We need the piece that joins a robot arm's foot to the top of its stand column; 600 a year, indoors.

Datum: centre of the top face, 0° through one dowel.
- Foot, 140 mm across, sits on top. Its four M8 bolts come down on a 120 mm circle at 45°, 135°, 225° and 315° and reach 15 mm below the face.
- Two 6 × 16 mm dowels on a 128 mm circle, at 0° and 180°, must stand 5 mm proud.
- Column below: four M8 cap screws on a 70 mm circle, at 0°, 90°, 180° and 270°, fitted from above. Wiring lies over the face, so their heads (13 mm across, 8 mm high) must not stand out.
- A cable clip sits on the rim 6 mm below the face, at -115°. Its M4 screw reaches 7.6 mm in.

The arm puts up to 117 N m on it, tilting or twisting.

Apart from the clip's thread, everything here is round or drilled from one face, so I turn a disc from a sawn 6061-T6 billet and drill it. At 139 mm it stays just inside the foot's edge.

The column screws settle the thickness. Their heads need 8 mm, so the counterbores are 9 mm deep, and 20 mm of plate leaves 11 mm under them. In the worst direction one screw takes 117 N m / 70 mm = 1.7 kN.

The foot's M8 threads go right through, and the bolts use 15 mm of them. The dowel holes are reamed 11 mm deep, which leaves 5 mm of each pin standing. If the dowels alone took the twist, each would carry 117 N m / 128 mm = 0.9 kN.

The rim has a blind M4 thread, 10 mm deep, for the clip. Both edges are chamfered 1 mm, and the plate is painted.

CAD program (build123d, mm):

```python
"""Stand plate."""

import math
from collections import namedtuple
from build123d import *

CLEAR = {2: 2.4, 2.5: 2.9, 3: 3.4, 4: 4.5, 5: 5.5, 6: 6.6, 8: 9}
PITCH = {2: 0.4, 2.5: 0.45, 3: 0.5, 4: 0.7, 5: 0.8, 6: 1, 8: 1.25, 10: 1, 14: 0.75, 15: 1, 20: 1.5}   # fine pitch from M10 up
DRILL_POINT = 140
BOLT_CIRCLE = 120
FOOT_DOWEL, FOOT_DOWEL_L, FOOT_DOWEL_CIRCLE = 6, 16, 128
FOOT_DOWEL_OUT = 5                                                  # how far each dowel stands above the plate
STAND_D, STAND_H, STAND_CIRCLE = 139, 20, 70                        # head of the stand
CLIP_ANGLE = -115
CLIP_Z = -6


def polar(r, angle):
    return r * math.cos(math.radians(angle)), r * math.sin(math.radians(angle))


def tan(angle):
    return math.tan(math.radians(angle))


def on_circle(r, angles):
    return [polar(r, a) for a in angles]


def evenly(count, first=0):
    return [first + 360 * k / count for k in range(count)]


def top_at(z):
    return Plane.XY.offset(z)


def side_at(r, z, angle=0):
    return Plane((*polar(r, angle), z), (0, 0, 1), (*polar(1, angle), 0))


def contour(*corners):
    """A turned contour as (diameter, z), z rising; a third value chamfers that corner. At the two ends a negative one opens a bore."""
    points = []
    for k, (d, z, *edge) in enumerate(corners):
        if not edge:
            points.append((d, z))
        elif k == 0:
            points += [(d - 2 * edge[0], z), (d, z + abs(edge[0]))]
        elif k == len(corners) - 1:
            points += [(d, z - abs(edge[0])), (d - 2 * edge[0], z)]
        else:
            for other in (corners[k - 1], corners[k + 1]):
                share = edge[0] / math.hypot((other[0] - d) / 2, other[1] - z)
                points.append((d + (other[0] - d) * share, z + (other[1] - z) * share))
    return points


def half_section(outside, inside=None, plane=Plane.XZ):
    """The section to revolve, from an outer and an inner contour."""
    inside = inside or [(0, outside[0][1]), (0, outside[-1][1])]
    with BuildSketch(plane) as section:
        Polygon(*[(d / 2, z) for d, z in [*outside, *reversed(inside)]], align=None)
    return section.sketch


def turned(outside, inside=None):
    with BuildPart() as piece:
        revolve(half_section(outside, inside), Axis.Z)
    return piece.part


Holes = namedtuple("Holes", "name kind face spots d depth")


def pilot(holes):
    """Diameter and full depth of the drill that goes before a tap or reamer."""
    if "tap" in holes.kind:
        return holes.d - PITCH[holes.d], holes.depth + 1.5 * PITCH[holes.d] + 0.1
    return round(holes.d - 0.2, 1), holes.depth + 0.6


def drill(table):
    """Cuts a table of holes in the part being built."""
    for holes in table:
        d, depth = holes.d, holes.depth
        if holes.kind == "sink":
            shape = [(0.2, 0.1 - d / 2), (d + 1, 0.5)]
        elif holes.kind.startswith("blind"):
            core, deep = pilot(holes)
            shape = [(0.2, -deep - core / 2 / tan(DRILL_POINT / 2)), (core, -deep), (core, -depth), (d, -depth), (d, 0)]
        else:
            shape = [(d, -depth), (d, 0)]
        cutter = turned(shape)
        with Locations(holes.face):
            with Locations(*holes.spots):
                add(cutter, mode=Mode.SUBTRACT)


CENTRE = [(0, 0)]
BOLT_ANGLES = evenly(4, 45)
FOOT_DOWEL_SPOTS = on_circle(FOOT_DOWEL_CIRCLE / 2, (0, 180))
STAND_PLATE = contour((STAND_D, -STAND_H, 1), (STAND_D, 0, 1))
STAND_SPOTS, CLIP_FACE = on_circle(STAND_CIRCLE / 2, evenly(4)), side_at(STAND_D / 2, CLIP_Z, CLIP_ANGLE)
STAND_HOLES = [Holes("foot bolts", "tap", Plane.XY, on_circle(BOLT_CIRCLE / 2, BOLT_ANGLES), 8, STAND_H),
               Holes("dowels", "blind ream", Plane.XY, FOOT_DOWEL_SPOTS, FOOT_DOWEL, FOOT_DOWEL_L - FOOT_DOWEL_OUT),
               Holes("column bolt heads", "seat", Plane.XY, STAND_SPOTS, 15, 9),
               Holes("column bolts", "drill", top_at(-9), STAND_SPOTS, CLEAR[8], STAND_H - 9),
               Holes("clip screw", "blind tap", CLIP_FACE, CENTRE, 4, 10)]

with BuildPart() as plate:
    revolve(half_section(STAND_PLATE), Axis.Z)
    drill(STAND_HOLES)

result = plate.part
```
